Please design the frame round the drawer opening of a light-tight instrument. It carries the drawer's gasket and must pass no light itself. Datum: front face of the cabinet's flange, centre plane, bench (z).

- Pocket ahead of the flange: x ±153.5, z 15.5 to 161, upper corners bevelled from (153.5, 115.5) to (119, 161); corner radii 13.5, 23.5 and 13.5 going up.
- Flange: 3.5 mm thick, with a hole x ±140.9, z 36.6 to 133.4, its upper corners bevelled alike. A steel wall lies behind it; a 3 mm foam seal there wants a third of squeeze.
- M4 screws into that wall: (±125, 32), (±100, 139).
- Drawer passing through: x ±136, z 42 to 126; above z 92 only x ±131, with upper corners bevelled from (130.2, 120.4) to (126, 126).
- Gasket: 6 wide, 6 thick, centred 9 mm inside the pocket's outline, front face 9 mm ahead of datum. It pushes back with up to 21 N.
- The shut drawer's panel stops 10.5 mm ahead. A rib on it, 1.2 wide and 3 high, follows the gasket's middle line and sinks 1.5 mm into the foam.

Volume is 1,500 a year.

Black PC-ABS, injection-moulded and open along one pull. The frame is a 3 mm plate on the flange, which puts the 6 mm gasket's face 9 mm ahead as asked.

A rim stands 5.5 mm forward of the plate, just outside the gasket. It shades the foam from the side and stops 2 mm short of the drawer's panel, so the gasket and not the rim takes the closing.

Behind the plate a spigot 1.5 mm long sits in the flange's hole with 0.4 mm of play. That leaves 2 mm to the steel wall for the 3 mm foam, which is the third of squeeze.

The bore is x ±137.5, z 40 to 130, with bevelled upper corners: 1.5 mm free at each side of the drawer and 2 mm below. It widens forward by 1° for the mould. Four 4.8 mm holes take the M4 screws between bore and gasket, so the heads don't touch the foam.

CAD program (build123d, mm):

```python
"""Throat. The flange's front face, the brief's datum, is at y = 39, and -y points to the user; x and z are the brief's."""

from functools import cache
from math import radians, sin
from build123d import *

WALL = 3
DRAFT = 1
MOUTH = ((152, 17, 12), (152, 115, 22), (118, 159.5, 12))
THROAT_Y = 36
THROAT_RIM = 5.5
FLANGE_Y = 39
SPIGOT_END = 40.5
APERTURE = ((137.5, 40, 4), (137.5, 114.5, 4), (125.5, 130, 4))  # its upper corners follow the mouth's, inside the gasket


def front(y):
    """The plane at y that faces the user: u is x, v is z."""
    return Plane.XZ.offset(-y)


def places(plane, points, lift=0, flip=False):
    """Places on a plane, lifted along its normal, and turned over if flip."""
    return [plane.location * Pos(u, v, lift) * Rot(X=180 * flip) for u, v in points]


def both(*points):
    return [(side * u, v) for side in (1, -1) for u, v in points]


THROAT_SCREWS = places(front(THROAT_Y), both((125, 32), (100, 139)))


def outline(points, half=False, grow=0):
    points = [*points, *((-u, v, r) for u, v, r in points[::-1] if half)]
    with BuildSketch() as sketch:
        Polygon(*(p[:2] for p in points), align=None)
        for u, v, r in points:
            if r:
                fillet(sketch.vertices().sort_by_distance((u, v, 0))[0], r)
        if grow:
            offset(amount=grow, kind=Kind.INTERSECTION)
    return sketch.sketch


def prism(plane, shape, depth, draft=0, way=None):
    """The shape drawn on the plane and extruded; it narrows by draft degrees."""
    with BuildPart() as part:
        with BuildSketch(plane):
            add(shape)
        extrude(amount=depth, taper=draft, dir=way or plane.z_dir)
    return part.part


def pins(spots, d, start, end, draft=0):
    """Cylinders or drafted cones along the axes of places, d across at start."""
    low = d - 2 * abs(end - start) * sin(radians(draft))
    axis = Plane((0, 0, start), z_dir=(0, 0, end - start))
    pin = Solid.make_cone(d / 2, low / 2, abs(end - start), axis) if draft else Solid.make_cylinder(d / 2, abs(end - start), axis)
    return [spot * pin for spot in spots]


def holes(spots, d, depth=8):
    return pins(spots, d, 1, -depth)


def aperture(grow=0):
    return outline(APERTURE, True, grow)


def throat_bore():
    return prism(front(SPIGOT_END), aperture(), 12, -DRAFT)


@cache
def make_throat():
    with BuildPart() as throat:
        add(prism(front(FLANGE_Y), outline(MOUTH, True, -1.5), WALL + THROAT_RIM, DRAFT))
        add(prism(front(THROAT_Y), outline(MOUTH, True, -3.8), THROAT_RIM, -DRAFT), mode=Mode.SUBTRACT)
        add(prism(front(FLANGE_Y), aperture(WALL), FLANGE_Y - SPIGOT_END))
        add([throat_bore(), *holes(THROAT_SCREWS, 4.8)], mode=Mode.SUBTRACT)
    return throat.part


result = make_throat()
```
